This is the floor of a robot vacuum's pull-out dust bin, and also the rear of the robot's underside. In mm: x to either side and y rearward of the body's centre, z from the floor.

- Bay: front wall at y 52.7, 136 long; from its ends the sides run outward and back at 37.2° to it. The rear is round, radius 164.2.
- The belly is flat at z 10 out to radius 122, then rises at 10.6°.
- The bin's upper part, with 2.5 walls, meets it at z 22.5, airtight at 2.7 kPa.
- The air inlet in the upper part's front wall is 84 wide about x 2, from z 22.5 to 37, so this part's rim is its sill. The foam gasket round it also presses on this part's front wall, down to z 19.5.
- Slots in the bay's sides guide the bin: x 100 to 112, z 18.1 to 22.5, with 0.2 of play, ending at y 51 and tapering 0.6° forward.
- A latch stem 6 across moves 3 up and down at y 153.5. Its spring, 9.4 across, stands at z 24.5; a 9 mm washer stops it at z 22. Dirt must not reach it.
- 0.2 kg of dirt, visible from outside; finger grips below.
- 100,000 a year.

Visible dirt and hard handling point to smoked polycarbonate, moulded as a shallow pan. The walls are 2.5 mm and the floor 2.7 mm thick, with 0.3 mm of play to the bay. A step 1.2 mm high, on the inner half of the wall, locates the upper part while the two are welded. On a flat rim an ultrasonic weld couldn't be relied on to be airtight, so the outer half of the rim carries a ridge 0.5 mm high with a 60° tip, which melts and fills the joint. It runs on along the top of the latch's wall and stops only at the inlet.

Two tongues, 12 by 4.4 mm at the root, reach about 28 to 32 mm ahead of the slanting sides. They taper with the slots and start with tips only 1.4 mm thick, so they find their way in and are snug only at the end.

The latch has a room of its own, walled off from the dirt. Under it a well 13 mm across takes washer and screw from below. The well's 2.5 mm roof carries the spring above and stops the washer beneath, with a 6.3 mm hole for the stem.

A shallow scoop at the tail and a grooved grip at each corner give the fingers hold, and leave at least 1.3 mm of floor.

CAD program (build123d, mm):

```python
"""Bin base."""

import math
from functools import cache
from build123d import *

DRAFT = 0.6  # degrees
SIDES = (1, -1)  # left, right
HEIGHT = 77
TOP_R = 161.3  # the side wall leans in to this radius
SKIRT_R, SKIRT_Z = 164.5, 17.5  # foot of the side wall behind the bumper
BELLY, FLAT_R, BELLY_RISE = 10, 122, 10.6  # flat underside, then a cone of so many degrees
BAY_Y = 52.7
BAY_X = 68
BAY_ANGLE = 37.2
BAY = [(-BAY_X, BAY_Y), (BAY_X, BAY_Y), (190, BAY_Y + (190 - BAY_X) * math.tan(math.radians(BAY_ANGLE))), (190, 200), (-190, 200),
       (-190, BAY_Y + (190 - BAY_X) * math.tan(math.radians(BAY_ANGLE)))]
THROAT_X = 2
THROAT_W = 84
BIN_GAP = 0.3
BIN_WALL = 2.5
BIN_SEAM = 22.5
RIDGE_W, RIDGE_H = 0.65, 0.5  # foot and height of the ridge that melts in the weld
WING_X = (100, 112)
WING_Y = (52, 90)
WING_Z = 18.1
KEEPER_Y = 153.5
KEEPER_WELL = 13
POCKET_X = 17.2
POCKET_Y = 143.5


def outline(points, grow=0.0, z=0.0):
    """A closed wire through corners (x, y) or (x, y, radius), moved outward by grow."""
    corners = [Vector(p[0], p[1], z) for p in points]
    count = len(corners)
    hand = math.copysign(1, sum(corners[k - 1].cross(corners[k]).Z for k in range(count)))
    arcs = []
    for k, corner in enumerate(corners):
        come, go = (corner - corners[k - 1]).normalized(), (corners[(k + 1) % count] - corner).normalized()
        tip = corner + (come + go).cross(Vector(0, 0, hand)) * (grow / (1 + come.dot(go)))
        radius = points[k][2] + grow * math.copysign(1, hand * come.cross(go).Z) if len(points[k]) > 2 else 0
        half = math.acos(come.dot(go)) / 2
        reach = radius * math.tan(half)
        arcs.append((tip - come * reach, tip + (go - come).normalized() * (radius / math.cos(half) - radius), tip + go * reach))
    edges = []
    for k, (start, middle, end) in enumerate(arcs):
        if (end - start).length > 1e-6:
            edges.append(Edge.make_three_point_arc(start, middle, end))
        edges.append(Edge.make_line(end, arcs[(k + 1) % count][0]))
    return Wire(edges)


def prism(points, z0, z1, draft=DRAFT, grow=0.0):
    """The outline at z0, narrowing toward z1 by the draft."""
    solid = Solid.extrude(Face(outline(points, grow, z0)), (0, 0, z1 - z0))
    walls = [face for face in solid.faces() if abs(face.normal_at().Z) < 0.5]
    return solid.draft(walls, Plane((0, 0, z0), z_dir=(0, 0, z1 - z0)), draft) if draft else solid


def prism_x(points, x0, x1, draft=0.0, grow=0.0):
    """The same along x, from corners (y, z)."""
    return prism(points, x0, x1, draft, grow).transform_shape(Plane.YZ.reverse_transform)


def prism_y(points, y0, y1, draft=0.0, grow=0.0):
    """The same along y, from corners (x, z)."""
    return prism(points, -y0, -y1, draft, grow).transform_shape(Plane.XZ.reverse_transform)


def rod(start, end, d, draft=0.0):
    """A round pin or hole of diameter d at its start."""
    way = Vector(end) - Vector(start)
    plane = Plane(origin=start, z_dir=way)
    if not draft:
        return Solid.make_cylinder(d / 2, way.length, plane)
    return Solid.make_cone(d / 2, d / 2 - way.length * math.tan(math.radians(draft)), way.length, plane)


def post(at, d, z0, z1, draft=DRAFT):
    return rod((*at, z0), (*at, z1), d, draft)


def bore(at, d, z0, z1):
    return post(at, d, z0, z1, 0)


def turned(points, at=(0, 0)):
    """A solid of revolution about z from corners (r, z)."""
    section = Face(outline(points)).transform_shape(Plane.YZ.reverse_transform)
    return Solid.revolve(section, 360, Axis.Z).translate((*at, 0))


def span(x0, x1, y0, y1, r=0):
    return [(x, y, r) if r else (x, y) for x, y in ((x0, y0), (x1, y0), (x1, y1), (x0, y1))]


def rect(at, w, h, r=0):
    return span(at[0] - w / 2, at[0] + w / 2, at[1] - h / 2, at[1] + h / 2, r)


def handed(points, side):
    return [(side * p[0], *p[1:]) for p in points]


def tan(degrees):
    return math.tan(math.radians(degrees))


def side_r(z):
    """Radius of the rear side wall."""
    return SKIRT_R + (TOP_R - SKIRT_R) * (z - SKIRT_Z) / (HEIGHT - SKIRT_Z)


@cache
def above_belly(lift):
    """All that lies above the flat and conical underside, lifted by so much."""
    z = BELLY + lift
    return turned([(0, z), (FLAT_R, z), (180, z + (180 - FLAT_R) * tan(BELLY_RISE)), (180, 95), (0, 95)])


def wing(side, play):
    """One of the bin's guide tongues, which taper toward the front."""
    return prism_y(handed(span(*WING_X, WING_Z, BIN_SEAM), side), WING_Y[1], WING_Y[0] - 5 * play, DRAFT, play)


def bin_pan(inset, z0):
    r = side_r(BIN_SEAM) - inset
    return prism(BAY, BIN_SEAM, 5, grow=-BIN_GAP - inset) & post((0, 0), 2 * r, BIN_SEAM, 5) & above_belly(z0)


def bin_tongue(inset, height, draft):
    """The outline of the step that locates the bin's halves for welding."""
    z = BIN_SEAM + height
    return (prism(BAY, BIN_SEAM, z, draft, -BIN_GAP - inset) & post((0, 0), 2 * (side_r(BIN_SEAM) - inset), BIN_SEAM, z, draft)) - prism(pocket_plan(-inset), BIN_SEAM, z, 0)


def on_cone(angle, r):
    """The plane that touches the conical underside, with y uphill, so many degrees from straight behind."""
    return Rot(0, 0, -angle) * Location((0, r, BELLY + (r - FLAT_R) * tan(BELLY_RISE)), (BELLY_RISE, 0, 0))


def pocket_plan(inset=0):
    return span(-POCKET_X + inset, POCKET_X - inset, POCKET_Y + inset, 175)


def weld_ridge():
    """A ridge with a tip of 60 degrees, drawn unmelted, on the outer half of the rim and on the latch's wall."""
    z = BIN_SEAM + RIDGE_H
    room = lambda inset, draft: prism(BAY, BIN_SEAM, z, draft, -BIN_GAP - inset) & post((0, 0), 2 * (side_r(BIN_SEAM) - inset), BIN_SEAM, z, draft)
    latch = lambda inset, draft: prism(pocket_plan(inset), BIN_SEAM, z, draft)
    inner = room(0.3 + RIDGE_W, -30)
    inlet = prism(rect((THROAT_X, BAY_Y), THROAT_W, 10), 20, 30, 0)
    return room(0.3, 30) - (inner - latch(0.65, 30)) - (inner & latch(0.65 + RIDGE_W, -30)) - inlet


@cache
def make_bin_base():
    grip = [(-3.5, -16.5), (-4.3, 10.5), (-15.5, 10.5), (-15.7, -6)]
    with BuildPart() as base:
        add(bin_pan(0, 0))
        (x0, x1), (y0, y1), middle = WING_X, WING_Y, (WING_Z + BIN_SEAM) / 2
        point = prism_x([(y0, middle - 0.7), (y0 + 5, WING_Z), (y1, WING_Z), (y1, BIN_SEAM), (y0 + 5, BIN_SEAM), (y0, middle + 0.7)], -120, 120)
        add([wing(s, 0) & point & prism(handed([(x0 + 3, y0), (x1 - 3, y0), (x1, y0 + 6), (x1, y1), (x0, y1 - 9), (x0, y0 + 6)], s), BIN_SEAM, WING_Z) for s in SIDES])
        add(bin_pan(BIN_WALL, BIN_WALL + 0.2), mode=Mode.SUBTRACT)
        gaps = [prism(plan, 20, 30, 0) for plan in (pocket_plan(-BIN_WALL - 0.5), rect((THROAT_X, BAY_Y), THROAT_W + 8, 10))]  # at the latch and the inlet
        add(bin_tongue(1.35, 1.2, DRAFT) - bin_tongue(BIN_WALL, 2, -DRAFT) - gaps)
        inside = bin_pan(1, 1.2)
        add((prism(pocket_plan(), BIN_SEAM, 5, -DRAFT) - prism(pocket_plan(2), BIN_SEAM, 5)) & inside)  # the latch has a room of its own
        add(weld_ridge())  # makes the weld airtight
        add(post((0, KEEPER_Y), KEEPER_WELL + 4, BIN_SEAM, 5, -DRAFT) & inside)
        add(bore((0, KEEPER_Y), KEEPER_WELL, BIN_SEAM, BIN_SEAM + 2))
        add(prism(rect((0, POCKET_Y - 3), 1.4, 7), 5, BIN_SEAM - 1) & inside)
        add([post((0, KEEPER_Y), KEEPER_WELL, 10, BIN_SEAM - 0.5), bore((0, KEEPER_Y), 6.3, 10, 30)], mode=Mode.SUBTRACT)
        # finger scoop at the tail, and a ribbed grip at each corner
        add(on_cone(0, 150) * prism([(-26.5, -31), (26.5, -31), (34.5, 9), (0, 13, 150), (-34.5, 9)], -0.3, 3, 40) & turned([(FLAT_R, 5), (FLAT_R, BELLY - 0.05), (162, BELLY + 40 * tan(BELLY_RISE) + 1.1), (162, 5)]), mode=Mode.SUBTRACT)
        for s in SIDES:
            corner = on_cone(s * (90 - BAY_ANGLE), 150)
            add(corner * prism(handed(grip, s), -0.1, 0.6, 45), mode=Mode.SUBTRACT)
            add([corner * prism(handed(span(x - 1.3, x + 1.3, y, 7.5), s), 0.5, 1.3, 45) for x, y in ((-6.3, -11.5), (-9.8, -8.5), (-13.3, -5.5))], mode=Mode.SUBTRACT)
    return base.part


result = make_bin_base()
```
